Design the rod that works a submarine's stern planes, under water. 2,000 a year.

Datum: the 2.1 mm cross hole of a clamping connector on the control arm; x to port, y aft, z up. The far end hooks into a 2.1 mm countersunk eye in a horn blade 2.5 mm thick, square to x, centred at (-5.55, 184.4, -101.3). The horn turns 30° each way about a shaft along x at y 189, z -93; its lever is 9.5 mm, and the blade leans 29° forward of straight down.

In the way:
- the tail cone, axis x 23, z -93, radius 87.5 at y 27 and 11 at y 158, then a ring of 26 mm radius to y 178;
- a fixed fin at z -93, which closes the way down ahead of the shaft;
- the fin's 8.8 mm knuckle round the shaft, x -7 to -15;
- the moving plane, outboard of x -15.3.

If the planes jam, the servo pushes with 27 N. The rod must spring back.

With the fin closing the way ahead of the shaft, the rod has to go round behind it. It follows the cone down, steps 8.8 mm outboard at y 122, passes above the fin, turns down 18 mm behind the shaft, and comes forward to the eye from below.

The last leg lies square to the horn's blade. In neutral it clears the knuckle by 9.5 - 4.4 - 1 = 4.1 mm.

Such a loop bends under load. Its upper run is 23 mm above the eye: 27 x 23 / 0.785 gives about 800 MPa, and the rod's slope raises that to an estimated 1,150, still to be tested. Soft wire would stay bent, so I use 2 mm spring-hard 301, which yields above 1,400 MPa.

The hook is a Z-bend with a 6.5 mm crossing and two 3 mm radii. It is nearly all curve, so it cannot slide in the eye. The front end is straight and clamps where the neutral is right.

The part in build123d (millimetres):

```python
"""Stern pushrod."""

import math
from build123d import *

SEAM = 0.2
HULL_AFT = 546
STERN_Y, STERN_KNUCKLE = 711, (30, 38)
BOW_Z = 75
COVER_T = 8
GLAND_X = 12
GLAND_IN = 16
ARM_T = 2.5
ARM_HOLES = (11, 18)
HORN_R, HORN_CRANK = 9.5, 29  # the stern horn's lower blade leans forward, square to its pushrod's fall
WIRE_D = 2
PUSHROD_BEND = 3
WIRE_JOG, WIRE_TAIL = 2 * PUSHROD_BEND + 0.5, 7  # a pushrod's Z-bend is all curve, so that it cannot slide in its eye
CONNECTOR_HOLE = 2.5
WET_ARM_Z = BOW_Z + ARM_HOLES[1] - CONNECTOR_HOLE
ROD_Z = WET_ARM_Z + CONNECTOR_HOLE
INNER_X, OUTER_X = (GLAND_X + r for r in ARM_HOLES)
CONTROL_Y = HULL_AFT - COVER_T - GLAND_IN
HORN_X = SEAM - STERN_KNUCKLE[0]  # the stern horn's outer face
HORN_EYE = (STERN_Y - HORN_R * math.sin(math.radians(HORN_CRANK)), -HORN_R * math.cos(math.radians(HORN_CRANK)))  # y and z
LOOP_X, LOOP_AFT, LOOP_TOP = HORN_X + (ARM_T - WIRE_JOG) / 2, STERN_Y + 18, 15
LOOP_FOOT = HORN_EYE[1] - (LOOP_AFT - HORN_EYE[0]) * math.tan(math.radians(HORN_CRANK))  # the loop's last leg lies square to the blade
STERN_JOG = (644, 31)  # y and z of the step in the stern planes' pushrod
CUT = Mode.SUBTRACT
STERN_PATH = [Vector(p) - (-INNER_X, CONTROL_Y, ROD_Z) for p in (
    (-INNER_X, CONTROL_Y - 5, ROD_Z), (-INNER_X, HULL_AFT + 4, ROD_Z), (-INNER_X, *STERN_JOG), (LOOP_X, *STERN_JOG),
    (LOOP_X, 668, LOOP_TOP), (LOOP_X, LOOP_AFT, LOOP_TOP), (LOOP_X, LOOP_AFT, LOOP_FOOT),
    (LOOP_X, *HORN_EYE), (LOOP_X + WIRE_JOG, *HORN_EYE), (LOOP_X + WIRE_JOG, HORN_EYE[0], HORN_EYE[1] - WIRE_TAIL))]
STERN_RADII = [5, PUSHROD_BEND, PUSHROD_BEND, 5, 13, 11, PUSHROD_BEND, PUSHROD_BEND]
points = STERN_PATH
radius = STERN_RADII
d = WIRE_D
bore = 0

with BuildPart() as part:
    with BuildLine() as path:
        FilletPolyline(*points, radius=radius)
    with BuildSketch(Plane(points[0], z_dir=Vector(points[1]) - Vector(points[0]))):
        Circle(d / 2)
        if bore:
            Circle(bore / 2, mode=CUT)
    sweep(path=path.wire())

result = part.part
```
